- Covers the brake and encoder on the outer end of a robot's drive motor, against dust and stray cables.
- Datum: the motor's flat end face, 88 mm across, and its axis, which lies level.
- On the axis stand a brake, 56 mm across and 29 mm high, and an encoder on it that ends 42 mm from the face.
- The face has two M3 threads, 39.5 mm either side of the axis on the level diameter. Four screw heads, 7 mm across and 4 mm high, sit on the same circle at 45 degrees to them.
- Two 3 mm leads leave upward, 14 and 36 mm from the face.
- A tyre turns 49 mm below the axis. A lamp's screws begin 52 mm from the face.
- No load but a careless hand. The cap comes off for service.
- 40 a year.

Nothing loads this cap, so room settles its shape. The four screw heads leave a circle of 72 mm between them. A cup 70 mm across passes with 1 mm to spare and stays 14 mm clear of the tyre.

I print it in PA12 with walls and end 2 mm thick. That leaves 66 mm inside, so the leads have 5 mm round the brake. The cap is 47 mm high: 3 mm clear of the encoder inside and 5 mm short of the lamp's screws outside.

A full flange would land on the screw heads. Instead two ears reach out along the level diameter, formed by one 88 × 14 mm strip, 3 mm thick, with 3.4 mm holes. Two screws then free the cap from the motor.

One slot in the upper wall, 7 mm wide, lets both cables out without a sharp bend. It is open at the rim and ends 39.5 mm from the face, because closed holes would keep the cap threaded on both leads when it should come off for service. Left bare, the slot would let dust fall in through the 2 mm on either side of each lead and through its full width between them. So a strip of soft foam, 15 × 42 × 2 mm, is glued inside over the slot and slit from the rim to 38 mm. It closes round the leads and stays 3 mm clear of the brake. The outer edge is bevelled.

CAD program (build123d, mm):

```python
"""Motor cap. The motor's axis is z, its end face lies at z = 84, and +y is up on the robot."""

import math
from build123d import *

X, Y, Z = Vector(1, 0, 0), Vector(0, 1, 0), Vector(0, 0, 1)
UP = (Align.CENTER, Align.CENTER, Align.MIN)
CUT = Mode.SUBTRACT
CLEAR = {3: 3.4, 4: 4.5, 5: 5.5, 6: 6.6, 8: 9}  # ISO 273 medium
MOTOR_OD = 88
MOTOR_PCD = 79
BRAKE_Z = 84
CAP_Z = 131
ENCODER_LEAD_Z = 120


def at(x, y, z, way=Z):
    """A fastener's place: its head looks along way."""
    way = Vector(way)
    return Location(Plane((x, y, z), x_dir=X if abs(way.X) < 1e-6 else Z.cross(way), z_dir=way))


def level(z):
    return Plane.XY.offset(z)


def circle(d, count, start=0, centre=(0, 0)):
    turns = [math.radians(start + k * 360 / count) for k in range(count)]
    return [(centre[0] + d / 2 * math.cos(a), centre[1] + d / 2 * math.sin(a)) for a in turns]


def rods(points, d, z0, z1, mode=Mode.ADD):
    with Locations(*[(x, y, z0) for x, y in points]):
        Cylinder(d / 2, z1 - z0, align=UP, mode=mode)


def outline(points, radius=0):
    face = Face(Wire.make_polygon(points))
    face = face if face.normal_at().Z > 0 else Face(Wire.make_polygon(points[::-1]))
    return face.fillet_2d(radius, face.vertices()) if radius else face


def turned(points, mode=Mode.ADD):
    """Revolves an outline of (diameter, z) about z."""
    revolve(Plane.XZ * outline([(d / 2, z) for d, z in points]), Axis.Z, mode=mode)


with BuildPart() as part:
    with BuildSketch(level(BRAKE_Z)):
        SlotOverall(MOTOR_OD, 14)
    extrude(amount=3)
    turned([(0, BRAKE_Z), (70, BRAKE_Z), (70, CAP_Z - 3), (64, CAP_Z), (0, CAP_Z)])
    turned([(0, BRAKE_Z), (66, BRAKE_Z), (66, CAP_Z - 4), (62, CAP_Z - 2), (0, CAP_Z - 2)], CUT)
    rods(circle(MOTOR_PCD, 2), CLEAR[3], BRAKE_Z, BRAKE_Z + 3, CUT)
    with BuildSketch(Plane(at(0, 36, BRAKE_Z, Y))):  # both leads' slot, open at the rim; slit foam inside closes it
        SlotCenterToCenter(2 * (ENCODER_LEAD_Z - BRAKE_Z), 7, rotation=90)
    extrude(amount=-5, mode=CUT)

result = part.part
```
